This is the body of a hydraulic knee damper. Heights run from its lower pivot.

- A base with a 29.9 mm pilot seats at 14.5 on four M4 screws, at ±15.5 square to the valve flat by ±14.5 along it.
- A 29.7 mm accumulator piston works from 17 to 39.5.
- Working oil starts at 44.3, in a 25 mm bore. A liner, 25 inside and 29.9 outside, stands from 49 to 108. Its O-ring, at 50 to 52, seals in a 30 mm bore.
- An end cap with M32 × 1 thread, 115 to 120.5, seats at 122. Its O-ring and back-up ring, at 108.8 to 111.8, seal in the same 30 mm bore.
- An M6 relief valve links working oil and accumulator.
- A valve block seals on a flat 18 mm off the axis, 38 wide, from 32 to 66. Its 4 mm ports lie 7.6 mm off centre: at 46.5 to the bore, on the left as one faces the flat; at 57 to the gap round the liner, on the right; and two at 37.3 to the accumulator, one on each side. Its M3 screws are 16 off centre, at 37 and 56.

Oil reaches 270 bar; the damper pushes 13.3 kN and pulls 8.6. A 6 mm wide strain gauge must read that force. Build 4,000 a year.

All the bores share one axis, so the body is turned and bored from both ends of a 7075-T6 bar. The flange and valve flat are milled, then it is anodised.

The upper tube is 30 mm inside and 35 outside. At 270 bar its inner face sees 27 × (17.5² + 15²) / (17.5² - 15²) = 177 MPa, against a yield near 500. A 4.8 mm bulkhead parts working oil from accumulator and holds the relief valve.

For the gauge, a waist 10.5 mm high lies between the base flange and the valve collar, with 2 mm root radii. Every push and pull passes through its 2.5 mm wall. On 255 mm², 13.3 kN is 52 MPa, and each kN gives about 55 microstrain.

Beside the valve flat the collar keeps square corners, which hold the M3 threads. Level with the port at 57 the bore is relieved by 0.6 mm, with shallow ramps, so the liner's O-ring slides past without being cut. The base flange is 7 mm thick, for its M4 threads.

The model, in OpenSCAD:

```openscad
// Cylinder. Twin-tube body: the working bore above the bulkhead, the accumulator below it. All of the damper's push and pull passes through its waist.

$fn = 96;
eps = 0.01;

SIDES = [-1, 1];
BORE_R = 12.5;
JACKET_R = 15;
BODY_R = 17.5;
BODY_FOOT = 14.5;
BODY_TOP = 122;
BODY_CHAMFER = 0.4;
BULKHEAD = 39.5;
BORE_FLOOR = 44.3;
SLEEVE_FOOT = 49;
GLAND_RELIEF = 113.5;
PAD_X = 18;
PAD_Y = 19;
BLOCK_FOOT = 32;
BLOCK_TOP = 66;
RETURN_Z = 37.3;
FLEXION_Z = 46.5;
EXTENSION_Z = 57;
GLAND_THREAD = 32;
RELIEF_THREAD = 6;
RESERVOIR_R = 15;
WAIST_FOOT = 21.5;
WAIST_ROOT = 2;
GAUGE_Z = (WAIST_FOOT + BLOCK_FOOT) / 2;
WAIST = concat(
    [[27, WAIST_FOOT]],
    arc([BODY_R + WAIST_ROOT, WAIST_FOOT + WAIST_ROOT], WAIST_ROOT, 270, 180),
    arc([BODY_R + WAIST_ROOT, BLOCK_FOOT - WAIST_ROOT], WAIST_ROOT, 180, 90)
);
PORT_RELIEF = [for (p = [[0, 4], [0.6, 2.3], [0.6, -2.3], [0, -4]]) [JACKET_R + p[0], EXTENSION_Z + p[1]]];  // ramps of 20 degrees; the sleeve's O-ring passes the port's edge untouched
CYLINDER = concat(
    [
        [0, BULKHEAD], [RESERVOIR_R, BULKHEAD],
        [RESERVOIR_R, BODY_FOOT + 1.3], [RESERVOIR_R + 0.5, BODY_FOOT],
        [27, BODY_FOOT]
    ],
    WAIST,
    [
        [27, BLOCK_FOOT], [27, BLOCK_TOP], [BODY_R, BLOCK_TOP],
        [BODY_R, BODY_TOP - BODY_CHAMFER], [BODY_R - BODY_CHAMFER, BODY_TOP],
        [GLAND_THREAD / 2, BODY_TOP], [GLAND_THREAD / 2, 115],
        [GLAND_THREAD / 2 + 0.2, 115], [GLAND_THREAD / 2 + 0.2, GLAND_RELIEF],
        [15.5, GLAND_RELIEF], [JACKET_R, GLAND_RELIEF - 1]
    ],
    PORT_RELIEF,
    [
        [JACKET_R, SLEEVE_FOOT], [BORE_R, SLEEVE_FOOT],
        [BORE_R, BORE_FLOOR], [0, BORE_FLOOR]
    ]
);
BASE_SCREWS = [for (a = SIDES, b = SIDES) [a * 15.5, b * 14.5]];  // they set the valve flat parallel to the lower pivot's axis
BASE_CORNER = 4;
VALVE_Y = 7.6;
PORT_D = 4;
PORTS = [[-VALVE_Y, FLEXION_Z], [VALVE_Y, EXTENSION_Z], [-VALVE_Y, RETURN_Z], [VALVE_Y, RETURN_Z]];
BLOCK_SCREWS = [for (s = SIDES, z = [37, 56]) [s * 16, z]];
BLOCK_SCREW_TAP = 7;


function arc(centre, r, from, to, steps = 24) = [
    for (k = [0:steps])
        let (a = from + (to - from) * k / steps)
            centre + r * [cos(a), sin(a)]
];

module collar_outline() {
    polygon(concat(
        arc([0, 0], PAD_Y, 90, 270, 48),
        [[PAD_X, -PAD_Y], [PAD_X, PAD_Y]]
    ));
}

module base_outline() {
    offset(r = BASE_CORNER)
        square(2 * BASE_SCREWS[3], center = true);
}

// A hole into the valve flat, at [y, z].
module flat_hole(at, d, depth) {
    translate([PAD_X + eps, at[0], at[1]])
        rotate([0, -90, 0])
            cylinder(d = d, h = depth + eps);
}

difference() {
    intersection() {
        union() {
            linear_extrude(GAUGE_Z) base_outline();
            translate([0, 0, GAUGE_Z])
                linear_extrude(BODY_TOP) collar_outline();
        }
        rotate_extrude() polygon(CYLINDER);
    }

    for (p = BASE_SCREWS)
        translate([p[0], p[1], 0])
            cylinder(d = 4, h = GAUGE_Z);

    for (p = PORTS)
        flat_hole(p, PORT_D, 12);
    for (p = BLOCK_SCREWS)
        flat_hole(p, 3, BLOCK_SCREW_TAP);

    translate([0, 0, BULKHEAD - 1])
        cylinder(d = RELIEF_THREAD, h = BORE_FLOOR - BULKHEAD + 2);
}
```
